An antenna mast with a foot 130 mm square, held by four M8 screws on a 96 mm square, has to stand on the front cross member of a field robot and come off again for transport. Taking the mast's axis as datum, the member's flat top runs from 4 to 45 mm behind it, and a 10 mm upright plate, 50 mm wide, gives further support at 52 to 62 mm behind; this part joins foot and frame. Knocks and branches bring 200 N m in any direction, the frame is galvanised and stands in the rain, and one part a year is enough.

The member's flange is far too narrow for the screw pattern, so a plate has to spread the foot over the flange and the rear support. I make it 136 mm square, 3 mm larger than the foot all round, with 10 mm corner radii.

The front screws lie 52 mm ahead of the flange's flat. At 200 N m the two of them pull 2.1 kN together, which bends the plate with 108 N m. Over 136 x 10 mm that is about 48 MPa, so plain S235 will do. The 10 mm thickness also gives the M8 screws at least a full diameter of thread, with no nuts to reach from below. The plate is laser-cut, tapped right through so zinc and water can leave, then welded on and galvanised with the frame. Zinc clogs the threads, so an M8 tap has to clear them afterwards. At the rear two holes that is a bottoming tap, stopped at the plate's underside, because the flange's edge reaches 1 mm under them.

CAD program (CadQuery, mm):

```python
"""Mast pad."""

import cadquery as cq

MAST_PAD_T = 10
MAST_FOOT_HALF = 65
MAST_BOLTS = [(u, v) for u in (-48, 48) for v in (-48, 48)]

result = (
    cq.Workplane("XY")
    .rect(2 * (MAST_FOOT_HALF + 3), 2 * (MAST_FOOT_HALF + 3))
    .extrude(MAST_PAD_T)
    .edges("|Z")
    .fillet(10)
    .faces(">Z")
    .workplane(origin=(0, 0, MAST_PAD_T))
    .pushPoints(MAST_BOLTS)
    .hole(8)
)
```
